In the filling valve of a hand-pumped reagent dispenser, a small cage holds a rubber check disc over its seat without choking the flow.

- Housing: a bore 5 mm deep, 14.2 mm across at its bottom shelf and 14.34 mm at the top. The cage must stay in it when the housing is taken out.
- Above: a flat ceiling level with the housing's top, with a central outlet of 4.2 mm.
- Disc: 11.8 mm across, on a rubber stem 2.4 mm thick and 3.6 mm long that rises from a 3 mm shoulder. The cage holds the stem and keeps the shoulder 5 mm below the ceiling.
- Load: suction of at most 0.63 bar on the 10.6 mm seat pushes the disc up with 5.5 N.
- Dilute acids, alkalis, bleach and ethanol; 15 minutes at 121 °C.
- Quantity: 15,000 a year.

What is needed is a holder for a soft stem that liquid can pass. A ring with three inward ribs does it, moulded in PP for the chemicals and the autoclave.

The ring is 5 mm high and 0.07 mm larger than its bore. Both have the same slope, so it grips over its whole height. The ceiling backs it up against the 5.5 N.

The ribs are 1.1 mm wide. Their tips lie on a circle of 1.8 mm at the top and 1.94 mm at the foot, so they pinch the 2.4 mm stem. The stem's shoulder rests on their lower ends, which fixes the disc's height over its seat.

Thin ribs matter at the outlet, because they run right up to it. They cover 3 x 1.1 x 1.2 = 4 mm² of its 13.9 mm² and leave about 10 mm² open.

Ring and ribs taper downward from the top, so two plain mould halves form the piece.

The model, in build123d:

```python
"""Valve body: the cage. z = 0 is its foot, on the bore's shelf; the ceiling is at z = 5."""

from math import radians, tan
from build123d import *

DRAFT = 0.8
SLOPE = tan(radians(DRAFT))
SNUG = 0.035
CHAMBER_D = 14.2
CAGE_H = 5
STEM_D = 2.4


def turn(profile, mode=Mode.ADD, plane=Plane.XZ):
    """Revolves (radius, height) points about the plane's y axis; a third number rounds that corner."""
    with BuildSketch(plane) as section:
        Polygon(*[point[:2] for point in profile], align=None)
        for r, z, corner in (point for point in profile if len(point) == 3):
            fillet(section.vertices().sort_by_distance((r, z))[0], corner)
    return revolve(section.sketch, Axis(plane.origin, plane.y_dir), mode=mode)


r = CHAMBER_D / 2 + SNUG
with BuildPart() as body:
    turn([(r - 1, 0), (r, 0), (r + CAGE_H * SLOPE, CAGE_H), (r - 1.1, CAGE_H)])
    with BuildSketch(Plane.XY.offset(CAGE_H)):  # three ribs hold the seal's stem
        with PolarLocations(STEM_D / 2 - 0.3, 3, 60):
            Rectangle(r - STEM_D / 2 - 0.3, 1.1, align=(Align.MIN, Align.CENTER))
    extrude(amount=-CAGE_H, taper=DRAFT)

result = body.part
```
